- Guides a sprung copper brush that takes welding current off a turning shaft, and insulates it from the steel column around it.
- Datum: the shaft's axis and the column's inner face, to which the part is screwed.
- Shaft: 50 mm across; it ends 49 mm from that face.
- Brush: 35.8 mm round, 34 mm long at its crown, with an 8 mm stem to 88 mm behind the crown. It moves straight toward the shaft, 25 mm above the face.
- Spring round the stem: 16 mm outside, 30 mm long when fitted, 105 N.
- Cable lug on the stem's last 10 mm: 15.6 mm thick across the column's depth. Its cable, 15 mm thick, starts 36 mm to one side of the stem, level with the lug's middle. Brush and lug must not turn.
- Two M6 threads, 47 mm from the shaft's axis and 56 mm apart, 8 mm deep; screws 25 mm long with 1.6 mm washers.
- Column wall 136 mm from the axis.
- 175 A at 60 % duty; graphite grease. 480 a year.

Phenolic laminate insulates, stands warmth and machines cleanly, so the holder needs no bushes or sleeves. I saw a block of 88 by 76 by 50 mm from bar and mill it from three sides.

Its front stands 2 mm off the shaft. A 36 mm bore, 62 mm deep, guides the brush with 0.2 mm play. Brush and spring fill it exactly: 34 + 30 mm, less the 2 mm gap. A 9 mm hole lets the stem out at the back.

There a slot 16 mm wide and 20 mm deep runs across the block. The lug slides in it and keeps the brush's curved bed square to the shaft. The spring bears on the 6 mm left between bore and slot. The lug stands 8 mm off the slot's floor, but its cable is 2.5 mm nearer and starts 2 mm inside the slot. It meets the floor after 5.5 mm, and that is the wear allowed.

The screw heads are sunk 34 mm, beside the bore. With 16 mm under the washer, each screw takes 7.4 mm of thread.

The model, in build123d:

```python
"""Brush holder. x runs away from the shaft; x = 0 is the holder's front, 27 mm from the shaft's axis, and z = 0 lies on the column's inner face."""

from types import SimpleNamespace as Sizes
from build123d import *

CLEAR = {3: 3.4, 4: 4.5, 5: 5.5, 6: 6.6, 8: 9, 10: 11, 12: 13.5, 16: 18}


def facing(way, x=0, y=0, z=0):
    """The plane through a point that looks along an axis."""
    return Plane((x, y, z), (0, 1, 0) if "X" in way else (1, 0, 0), [int(way[0] + "1") * (way[1] == a) for a in "XYZ"])


BRUSH_HOLDER = Sizes(length=88, width=50, height=76, bore=36, deep=62, gap=2, fork=16, fork_deep=20, screws=[(20, -28), (20, 28)], m=6, sink=13, sink_deep=34)  # two inside each column
BRUSH = Sizes(length=34, horn=7, stem=8, total=88, spring=16, lead=15)  # bedded to the shaft over 1,000 mm2, in graphite grease
ADD = Mode.ADD
CUT = Mode.SUBTRACT
XY, MIDDLE = Plane.XY, [(0, 0)]


def spots(plane, points):
    return [plane.location * Pos(x, y) for x, y in points]


def rod(plane, d, z0, z1, points=MIDDLE, mode=ADD):
    with Locations(*spots(plane.offset((z0 + z1) / 2), points)):
        Cylinder(d / 2, abs(z1 - z0), mode=mode)


def block(x0, x1, y0, y1, z0, z1, mode=ADD):
    with Locations(((x0 + x1) / 2, (y0 + y1) / 2, (z0 + z1) / 2)):
        Box(abs(x1 - x0), abs(y1 - y0), abs(z1 - z0), mode=mode)


def drilled(plane, d, depth, points=MIDDLE):
    rod(plane, d, 0, -depth, points, CUT)


h = BRUSH_HOLDER
with BuildPart() as holder:
    block(0, h.length, -h.height / 2, h.height / 2, 0, h.width)
    drilled(facing("-X", z=h.width / 2), h.bore, h.deep)
    drilled(facing("-X", z=h.width / 2), BRUSH.stem + 1, h.length)
    rod(XY, CLEAR[h.m], 0, h.width, h.screws, CUT)
    drilled(XY.offset(h.width), h.sink, h.sink_deep, h.screws)
    block(h.length - h.fork_deep, h.length, -h.height, h.height, (h.width - h.fork) / 2, (h.width + h.fork) / 2, CUT)  # the lug slides here, and keeps the brush from turning

result = holder.part
```
